Returning helium passes through an upright steel tank on its way to the compressor, and some oil settles out there. We need the pipe inside the tank through which the compressor draws, so that oil can't gather on the floor.

Datum is the flat underside of the mild-steel port at the tank's top. It has a downward socket, 12.8 mm across and 5 mm deep, 11 mm off the tank's axis. A 10 mm passage leads on from it. The tank's floor at its middle is a flat disc 43.8 mm across, 269.1 mm below the datum.

About 1.3 L/s of helium flows at 70 psig. The pipe has the same pressure inside and out. It can't be reached once the tank is closed. 300 a year.

The pipe has to reach nearly to the floor without throttling the gas. It is sawn from S235 tube, 12.7 x 0.9 mm, which fits the socket with 0.1 mm of play and can be welded to the mild-steel port. That joint needs no service.

The length is 269 mm. With 5 mm in the socket, the mouth hangs 264 mm below the port and 5 mm above the floor. Oil that rises to the mouth is drawn up with the gas, so only a shallow pool can remain. The gap round the mouth is π × 10.9 × 5.1 = 175 mm², against 93 mm² in the bore, so the floor doesn't choke the flow. In the bore the gas moves at 1.3 L/s / 93 mm² = 14 m/s.

Pressure is equal on both sides, so the 0.9 mm wall carries little more than the pipe's own weight. Both ends are cut square.

The model, in build123d:

```python
"""Tank dip tube. The compressor draws through it from just above the tank's floor, so that only a shallow pool of oil can stay there.
z = 0 is the end in the port's socket, 5 mm above the port's underside, and z points down to the floor."""

import math
from build123d import *

HALF_INCH = (12.7, 0.9, 26)
FOOT_HOLE = 70
CROWN_R = 100
HEAD_H = 40
HEAD_HOLE = 44
HOLE_RIM, HEAD_SEAT = (HEAD_H - CROWN_R + math.sqrt(CROWN_R**2 - (d / 2) ** 2) for d in (HEAD_HOLE, FOOT_HOLE))
TANK_L = 200
SPIGOT = 3
DIP_SOCKET = 5
TANK_DIP_GAP = 5
TANK_DIP_L = round(TANK_L + 2 * (HOLE_RIM - SPIGOT) + DIP_SOCKET - TANK_DIP_GAP)


def rod(d, z0, z1, places=((0, 0),), mode=Mode.ADD):
    with Locations(*places), Locations((0, 0, (z0 + z1) / 2)):
        Cylinder(d / 2, abs(z1 - z0), mode=mode)


def bore(d, z0, z1, places=((0, 0),)):
    rod(d, z0, z1, places, Mode.SUBTRACT)


outside = HALF_INCH[0]
inside = HALF_INCH[0] - 2 * HALF_INCH[1]
height = TANK_DIP_L

with BuildPart() as part:
    rod(outside, 0, height)
    if inside:
        bore(inside, 0, height)

result = part.part
```
